A hollow robot arm has a hand opening in its flat side, through which fitters reach the cables. The name plate is to close it as well as carry the lettering. The opening is a slot with round ends, 240 mm long and 78 mm wide. Four M5 threads stand in the arm's wall at the corners of a rectangle 504 x 68 mm, and the slot's middle lies 60 mm from the middle of that rectangle, along its length. There is no load except cleaning and an occasional knock. The air is dusty, and 400 are needed a year.

With no load to carry, the opening and the threads settle the outline. The plate is 532 × 96 mm with 6 mm corners. That covers the slot by 9 mm along both sides and leaves 14 mm from each hole's centre to the nearest edges.

Stainless sheet of 1.52 mm needs no paint, so its surface survives wiping; the lettering is added afterwards. It is stiff enough to lie flat between four screws. The holes are 5.5 mm for M5 button-head screws, and taking out four of them clears the opening.

Laser cutting suits a flat blank that needs no bend. The edges are broken on both sides afterwards, since hands take hold of the plate whenever it comes off.

The part in build123d (millimetres):

```python
"""Name plate."""

import math
from collections import namedtuple
from build123d import *

CLEAR = {3: 3.4, 4: 4.5, 5: 5.5, 6: 6.6, 8: 9, 10: 11, 12: 13.5, 16: 17.5, 20: 22}
Hub = namedtuple("Hub", "x y r")


def polar(r, angle, origin=(0, 0)):
    return origin[0] + r * math.cos(math.radians(angle)), origin[1] + r * math.sin(math.radians(angle))


def plus(a, b):
    return a[0] + b[0], a[1] + b[1]


def grid(xs, ys, origin=(0, 0)):
    return [plus(origin, (x, y)) for x in xs for y in ys]


def both(size):
    return -size, size


def normals(hubs):
    """The outward direction of each straight flank of a belt laid anticlockwise round the hubs."""
    return [math.degrees(math.atan2(b.y - a.y, b.x - a.x) - math.acos((a.r - b.r) / math.dist(a[:2], b[:2]))) for a, b in zip(hubs, hubs[1:] + hubs[:1])]


def outline(shape, inset=0.0):
    """A face bounded by lines and tangent arcs, anticlockwise: round each Hub, and through each corner (x, y, radius)."""
    flanks = normals([p if isinstance(p, Hub) else Hub(p[0], p[1], 0) for p in shape])
    arcs = []
    for p, before, after in zip(shape, flanks[-1:] + flanks[:-1], flanks):
        if isinstance(p, Hub):
            turn, r, centre = (after - before) % 360 - 360 * (p.r < 0), p.r, p[:2]
        else:
            turn = (after - before + 180) % 360 - 180
            r = math.copysign(p[2], turn)
            centre = polar(-r / math.cos(math.radians(turn / 2)), before + turn / 2, p)
        arcs.append([polar(r - inset, before + turn * part, centre) for part in (0, 0.5, 1)])
    return Face(Wire([edge for arc, following in zip(arcs, arcs[1:] + arcs[:1]) for edge in (Edge.make_three_point_arc(*arc), Edge.make_line(arc[2], following[0]))]))


def oblong(x0, x1, y0, y1, r):
    return [(x0, y0, r), (x1, y0, r), (x1, y1, r), (x0, y1, r)]


THIN_SHEET = 1.52
NAME_PLATE_HOLES = grid(both(252), both(34))
shape = oblong(-266, 266, -48, 48, 6)
thickness = THIN_SHEET
holes = [(CLEAR[5], NAME_PLATE_HOLES)]
windows = ()

with BuildPart() as part:
    with BuildSketch():
        add(outline(shape))
        for d, points in holes:
            with Locations(*points):
                Circle(d / 2, mode=Mode.SUBTRACT)
        for window in windows:
            add(outline(window), mode=Mode.SUBTRACT)
    extrude(amount=thickness)

result = part.part
```
